A toothed belt, 8 mm pitch and 15 mm wide, brings the motor's power to a tool changer's worm shaft, which should run at about 1,600 rpm from a 30-tooth motor pulley at 1,400 rpm; this pulley sits on the worm shaft. Measured from the shaft's shoulder, the 20 mm seat is 39.5 mm long, a 6 x 6 x 28 key lies from 3 to 31 mm, an M8 end screw with a 23 mm washer holds the pulley on, and the belt is guided by flanges on the motor pulley, 19 mm apart and centred at 29.5 mm. It passes 4.4 N m, with peaks near 5.9, and 300 a year are wanted.

1,400 x 30 / 1,600 is 26.3, so the pulley gets 26 teeth and the shaft runs at 1,615 rpm. The teeth are 21 mm wide: the belt can wander within the motor pulley's 19 mm and still lie fully on them, so no flanges are needed here.

A 19 mm long hub brings the teeth out to the belt's line. Its 56 mm diameter is just below the tooth roots at 57.6 mm, so the tooth cutter runs out freely over it. The whole pulley is 40 mm long, 0.5 mm more than the seat, so the end washer clamps the pulley and not the shaft.

Peak belt pull is only 5.9 / 0.033, about 180 N. C45 bar is ample; it is turned, toothed, broached for the key and blackened.

CAD program (CadQuery, mm):

```python
"""Input pulley."""

from math import cos, pi, sin, sqrt
import cadquery as cq

EDGE = 0.5
PULLEY_KEY = (6, 6, 28, 3.5, 2.8)
BELT_PITCH = 8
PULLEY_TEETH = 26
TOOTH_GAP = 5.3
TOOTH_DEEP = 3.6
TOOTH_R = 0.8
PULLEY_HUB = 19
PULLEY_W = 21
PULLEY_BORE = 20
PULLEY = [(56, PULLEY_HUB), (BELT_PITCH * PULLEY_TEETH / pi - 1.37, PULLEY_W)]


def pulley_section(teeth):
    r = (BELT_PITCH * teeth / pi - 1.37) / 2
    gap_r = TOOTH_GAP / 2

    # centres of the round gap floor and of the rounded tooth corner beside it
    floor = cq.Vector(r - TOOTH_DEEP + gap_r, 0)
    x = ((r - TOOTH_R) ** 2 + floor.x**2 - (gap_r + TOOTH_R) ** 2) / (2 * floor.x)
    corner = cq.Vector(x, sqrt((r - TOOTH_R) ** 2 - x**2))

    outward = corner.normalized()
    inward = (floor - corner).normalized()
    flank = [
        (p.x, p.y)
        for p in (
            corner + inward * TOOTH_R,
            corner + (outward + inward).normalized() * TOOTH_R,
            corner + outward * TOOTH_R,
        )
    ]

    # one gap and the tooth tip after it, as ends and midpoints of arcs
    gap = [(px, -py) for px, py in flank[::-1]]
    gap += [(r - TOOTH_DEEP, 0)] + flank
    gap += [(r * cos(pi / teeth), r * sin(pi / teeth))]

    points = []
    for n in range(teeth):
        c, s = cos(2 * pi * n / teeth), sin(2 * pi * n / teeth)
        points += [(px * c - py * s, px * s + py * c) for px, py in gap]

    section = cq.Workplane("XY").moveTo(*points[0])
    for middle, end in zip(points[1::2], points[2::2] + points[:1]):
        section = section.threePointArc(middle, end)
    return section.close()


hub_r = PULLEY[0][0] / 2
rim_r = PULLEY[1][0] / 2
bore_r = PULLEY_BORE / 2
length = PULLEY_HUB + PULLEY_W

# turned blank, its outside edges and bore chamfered
blank = (
    cq.Workplane("XZ")
    .polyline(
        [
            (bore_r + EDGE, 0),
            (hub_r - EDGE, 0),
            (hub_r, EDGE),
            (hub_r, PULLEY_HUB),
            (rim_r - EDGE, PULLEY_HUB),
            (rim_r, PULLEY_HUB + EDGE),
            (rim_r, length - EDGE),
            (rim_r - EDGE, length),
            (bore_r + EDGE, length),
            (bore_r, length - EDGE),
            (bore_r, EDGE),
        ]
    )
    .close()
    .revolve(360, (0, 0, 0), (0, 1, 0))
)

hub_keyway = cq.Workplane("XY").box(
    bore_r + PULLEY_KEY[4], PULLEY_KEY[0], 200, centered=(False, True, True)
)

pulley = blank.intersect(pulley_section(PULLEY_TEETH).extrude(length)).cut(hub_keyway)

result = pulley
```
